Four fingers, 150 hands: 600 a year of the dark knuckle body at each finger's root. It holds the joint's steel pieces in place and carries the finger's white tube.

All from the pivot, y along the finger, z to its back, x across:
- pivot pin 3 mm, its 4 mm heads seated at x = ±5.6
- a knuckle blade 3.1 mm thick, reaching 7.8 mm round the pivot, bends from 5° past straight to 85°
- a 2 mm bone plate continues in the same plane
- a 1 mm link to the next joint runs beside the bone, at x = 0.55 to 1.55 and above the dowels; its rear eye stands out of the knuckle's back, up to z = 7.7 as the finger bends
- two 1 mm steel side plates, inner faces at x = ±1.65, end at y = 14, underside at z = -4.85, but behind y = 6.5 they reach down to z = -9.1 round the crank's pin; they are glued in
- 2 mm dowels at (4.6, -1.7) and (12, -3) pass through everything
- the tube's bore is 13.4 mm, with a flat at z = 3.3
- crank and rods need the space under z = -3.3 from y = 0.5 to 6.7, rising to z = -0.8 at y = -10

The knuckle turns in a socket of 8.4 mm radius. The steel takes the grip and a 50 N fingertip push. Dust gets in.

With the grip in the steel plates, this body only has to position them and hold the tube. Black PA12 is strong enough, and sintering makes the ball, slot and tenon in one piece without a mould.

The knuckle is a ball of 8.05 mm radius, which clears its socket by about 0.35 mm. A tenon of 13.2 mm diameter, with a flat at z = 3.2, runs out to y = 15. It leaves 0.1 mm for glue in the tube, and the flat keys it against turning.

A 5.5 mm slot takes both plates, with a 0.1 mm glue line, and between them the blade with 0.1 mm on each side. It goes right through as far as y = 8.5; beyond that it keeps a floor at z = -4.95 under the bone. Past the plates' ends it narrows to 3.5 mm.

Printed holes are too rough for dowels, so they are drilled and reamed, together with the plates and bone. Only 0.02 mm under the reamer, they would leave it nothing to cut, so they are built 0.7 mm under: the dowels' holes at 1.28 mm and the pivot's at 2.3 mm. Round recesses of 4.3 mm seat the pin's heads, and the underside is cut away for the crank.

CAD program (FreeCAD, mm):

```python
"""Base core."""

import math
import FreeCAD as App
import Part
from FreeCAD import Vector

SLOT = 3.5
CHEEK_X, CHEEK_THICK, GLUE_LINE = 1.65, 1, 0.1  # the steel plates that line the joints' forks
CORE_TOP, CHEEK, CHEEK_FRONT = 3.2, 3.3, 2.1  # flat back of a core; radius of the dark cheek round a pivot, and its front edge under it
PIVOT_D = 3
PIVOT_HEAD_D = 4
PIN_SEAT = 5.6
SINTERED_SMALL = 0.7  # a hole is built this far under its reamer, which leaves stock for the drill
PIN_PRESS = 1.98
BALL, TENON, REACH, FORK = 8.1, 6.6, 15, 8.5
PINS = ((4.6, -1.7), (12, -3))


def outline(*corners):
    """A polygon seen from the side: its corners are (y, z)."""
    points = [Vector(0, y, z) for y, z in corners]
    return Part.Face(Part.makePolygon(points + points[:1]))


def across(face, half):
    """A side profile, extruded to both sides of the middle."""
    return face.translated(Vector(-half, 0, 0)).extrude(Vector(2 * half, 0, 0))


def bore(at, along, d, depth):
    """A drilled hole."""
    return Part.makeCylinder(d / 2, depth, at, along)


def keel():
    """The underside of a bone or cheek plate."""
    return PINS[-1][1] - 1.85


def cheek_plate_end():
    return PINS[-1][0] + 2


def cheek():
    """Seen from the side, the part of a joint that its white segment leaves bare."""
    back, top = -BALL - 1, CORE_TOP
    under = Vector(0, CHEEK_FRONT, -math.sqrt(CHEEK**2 - CHEEK_FRONT**2))
    over = Vector(0, math.sqrt(CHEEK**2 - top**2), top)
    corners = [(back, top), (back, back - 2), (6.6, back - 2), (6.6, -4.6), (4.8, -2.8), (CHEEK_FRONT, -2.8)]
    points = [over] + [Vector(0, y, z) for y, z in corners] + [under]
    rim = Part.Arc(under, Vector(0, CHEEK, 0), over).toShape()
    return Part.Face(Part.Wire(Part.makePolygon(points).Edges + [rim]))


def tenon():
    half = math.sqrt(TENON**2 - CORE_TOP**2)
    left, right = Vector(-half, REACH, CORE_TOP), Vector(half, REACH, CORE_TOP)
    round_side = Part.Arc(right, Vector(0, REACH, -TENON), left).toShape()
    flat_back = Part.LineSegment(left, right).toShape()
    return Part.Face(Part.Wire([round_side, flat_back]))


def core_holes():
    """[(y, z, reamed diameter, depth from x = ball)]: snug on the pivot, tight on the dowels."""
    return [(0, 0, PIVOT_D, 2 * BALL)] + [(y, z, PIN_PRESS, BALL + TENON) for y, z in PINS]


small = SINTERED_SMALL

part = Part.makeSphere(BALL - 0.05).rotated(Vector(0, 0, 0), Vector(0, 1, 0), 90)
part = part.common(across(cheek(), 10))
part = part.fuse(tenon().extrude(Vector(0, 0.5 - REACH, 0))).removeSplitter()

# room for the crank and the pull links
part = part.cut(across(outline((6.7, -13), (6.7, -3.3), (0.5, -3.3), (-10, -0.8), (-10, -13)), 10))

floor = keel() - 0.1
slot = outline((-12, -12), (FORK, -12), (FORK, floor), (20, floor), (20, 12), (-12, 12))
part = part.cut(across(slot, SLOT / 2))

# pockets for the cheek plates
end = cheek_plate_end() + GLUE_LINE
pocket = outline((-12, -12), (FORK, -12), (FORK, floor), (end - 1, floor), (end, floor + 1), (end, 12), (-12, 12))
part = part.cut(across(pocket, CHEEK_X + CHEEK_THICK + GLUE_LINE))

for y, z, d, depth in core_holes():
    part = part.cut(bore(Vector(BALL, y, z), Vector(-1, 0, 0), d - small, depth))
for side in (-1, 1):
    part = part.cut(Part.makeCylinder(PIVOT_HEAD_D / 2 + 0.15, 5, Vector(side * PIN_SEAT, 0, 0), Vector(side, 0, 0)))

result = part.removeSplitter()
Part.show(result)
```
